- Seals a cast cover to the side of a robot's wrist, against grease inside and water outside (IP67).
- Both faces are milled flat. The cover is to stand 0.8 mm off the fork when tightened.
- Outline of both parts: arcs of 152 and 88 mm radius, centred 340 mm apart and joined by tangents. The shared land is 21 mm wide.
- Twenty-six M6 screws pass through the land, 11 mm from the edge.
- Two 8 mm dowels cross it on the centre line, 141 mm ahead of the larger arc's centre and 417 mm behind it.
- 0 to 45 °C round it, warmer inside.
- Renewed whenever the cover is opened.
- 300 a year, plus spares.

Grease on one side calls for an oil-proof rubber, and NBR is the plain choice at these temperatures. To fill 0.8 mm under pressure I take 1 mm sheet, which the screws squeeze by a fifth. Plain NBR sheet is wrong for that: solid rubber keeps its volume, so the 20.5 mm band would have to spread to 25.6 mm, and 2 mm of it would stand out past the castings. So the sheet is NBR-bonded cork, which gives by about a fifth at 3 MPa, some 3 kN a screw, and hardly spreads. The screws are tightened to about 4 N m for that, since the full torque of an M6 would crush the cork.

It is one closed loop, without a joint that could leak. A laser cuts it from sheet, so no cutting die has to be paid for or stored, and spares come from the same file.

The outer edge stays 0.5 mm inside the castings, so that no cork shows beyond the paint line. The inner edge follows the land's own edge, which leaves a band 20.5 mm wide. Screw holes are 6.6 mm. Dowel holes are 8.6 mm, so the gasket drops over the pins without stretching, and the pins then hold it in place while the cover goes on.

CAD program (FreeCAD, mm):

```python
"""Gear gasket, cut from sheet of NBR-bonded cork."""

import math
import FreeCAD as App
import Part
from FreeCAD import Vector

GASKET = 1  # flat gasket, free
DOWEL = (8, 20)
CLEAR = {3: 3.4, 4: 4.5, 5: 5.5, 6: 6.6, 8: 9, 10: 11, 12: 13.5, 16: 17.5, 20: 22}


def polar(r, angle):
    return r * math.cos(math.radians(angle)), r * math.sin(math.radians(angle))


def pitch_d(g):
    module, teeth = g
    return module * teeth


WRIST_PINION = (2.5, 28)  # module, teeth
RIM = 11  # from a cheek's edge to its screws
J5_WHEEL, IDLER = (2.5, 52), (2.5, 48)
IDLER_X = (-(pitch_d(J5_WHEEL) + pitch_d(IDLER)) / 2, -(pitch_d(J5_WHEEL) + 3 * pitch_d(IDLER)) / 2)
J5_MOTOR_X = IDLER_X[1] - (pitch_d(IDLER) + pitch_d(WRIST_PINION)) / 2
GEAR_CHEEK = (152, 88)  # radius about J5 and about the motor


def drop(radii, inset=0):
    """A cheek's outline: circles about J5 and about the motor, joined by their tangents."""
    big, small = (r - inset for r in radii)
    lean = math.degrees(math.asin((big - small) / -J5_MOTOR_X))
    front = [Vector(*polar(big, a), 0) for a in (-90 - lean, 0, 90 + lean)]
    rear = [Vector(J5_MOTOR_X, 0, 0) + Vector(*polar(small, a), 0) for a in (90 + lean, 180, 270 - lean)]
    return Part.Face(Part.Wire([
        Part.Arc(*front).toShape(),
        Part.LineSegment(front[2], rear[0]).toShape(),
        Part.Arc(*rear).toShape(),
        Part.LineSegment(rear[2], front[0]).toShape(),
    ]))


def round_drop(radii, inset, count):
    """Evenly spaced screws along a cheek's edge, mirrored about its middle line."""
    big, small = (r - inset for r in radii)
    lean = math.asin((big - small) / -J5_MOTOR_X)
    tangent = 90 + math.degrees(lean)
    # lengths of the front arc, the straight and the rear arc, on one side of the middle line
    front = big * (math.pi / 2 + lean)
    side = -J5_MOTOR_X * math.cos(lean)
    rear = small * (math.pi / 2 - lean)
    points = []
    for k in range(count // 2):
        s = (k + 0.5) * 2 * (front + side + rear) / count
        if s < front:
            x, y = polar(big, math.degrees(s / big))
        elif s < front + side:
            x, y = polar(big, tangent)
            dx, dy = polar(s - front, tangent + 90)
            x, y = x + dx, y + dy
        else:
            x, y = polar(small, tangent + math.degrees((s - front - side) / small))
            x += J5_MOTOR_X
        points += [(x, y), (x, -y)]
    return points


GEAR_COVER_SCREWS = round_drop(GEAR_CHEEK, RIM, 26)
COVER_DOWELS = [(x, 0) for x in (GEAR_CHEEK[0] - RIM, J5_MOTOR_X - GEAR_CHEEK[1] + RIM)]

up = Vector(0, 0, GASKET)
gasket = drop(GEAR_CHEEK, 0.5).extrude(up)
cuts = [drop(GEAR_CHEEK, 21).extrude(up)]
cuts += [Part.makeCylinder(CLEAR[6] / 2, GASKET, Vector(x, y, 0)) for x, y in GEAR_COVER_SCREWS]
cuts += [Part.makeCylinder(DOWEL[0] / 2 + 0.3, GASKET, Vector(x, y, 0)) for x, y in COVER_DOWELS]

result = gasket.cut(cuts)
Part.show(result)
```
